Inside a van's sealed traction battery, five switching and monitoring units, 1.6 kg together, need a common base that can be fitted out on the bench and then dropped in; 3,000 a year. From the middle of the bay, it rests on four threaded bars at 16 and 414 mm to each side, and should use the M6 x 18 screws that also hold the cell modules by their 8 mm feet. The units stand on the bay's centre line on M5 x 12 screws through 4 mm ears, at -329, -251, -204, -56, 46, 124, 161, 239, 279 and 381 mm; the end walls leave 874 mm of length, the cell modules begin 92.5 mm to one side of the centre line and the tray's wall 102 mm to the other, and nuts can't be reached from below.

Strength hardly matters here. Even at 5 g, half the units and half the plate load the 398 mm span between two bars with only about 5 N m, some 3 MPa in the plate.

Its screws set the thickness. At 8 mm the plate matches the modules' feet, so the same M6 x 18 screws fit both. An M5 x 12 screw through a 4 mm ear then finds 8 mm of thread and ends flush underneath, so the ten holes are tapped straight into the plate and no nuts are needed.

Aluminium 5052 keeps it to about 2.7 kg. The outline is a plain rectangle, 854 x 150 mm with 8 mm corners, which leaves 10 mm to each end wall for lowering it in. Four 6.6 mm holes pass the M6 screws. Laser cutting and tapping make it without any tool of its own.

The model, in CadQuery:

```python
"""Switchgear plate."""

import cadquery as cq

MODULE_X = 215
MODULE_EAR = 199
GEAR_T = 8
SIDES = (1, -1)

BAR_XS = [s * (MODULE_X + e * MODULE_EAR) for s in SIDES for e in SIDES]
# name: (x, width)
UNITS = {
    "Main contactor": (200, 60),
    "Return contactor": (-290, 60),
    "Main fuse": (330, 84),
    "Precharge unit": (85, 60),
    "Battery manager": (-130, 130),
}

unit_holes = [(x + i * (w + 18) / 2, 0) for x, w in UNITS.values() for i in SIDES]

result = (
    cq.Workplane("XY")
    .box(2 * BAR_XS[0] + 26, 150, GEAR_T, centered=(True, True, False))
    .edges("|Z")
    .fillet(8)
    .faces(">Z")
    .workplane(origin=(0, 0, 0))
    .pushPoints([(x, 0) for x in BAR_XS])
    .hole(6.6)
    .faces(">Z")
    .workplane(origin=(0, 0, 0))
    .pushPoints(unit_holes)
    .hole(5)
)
```
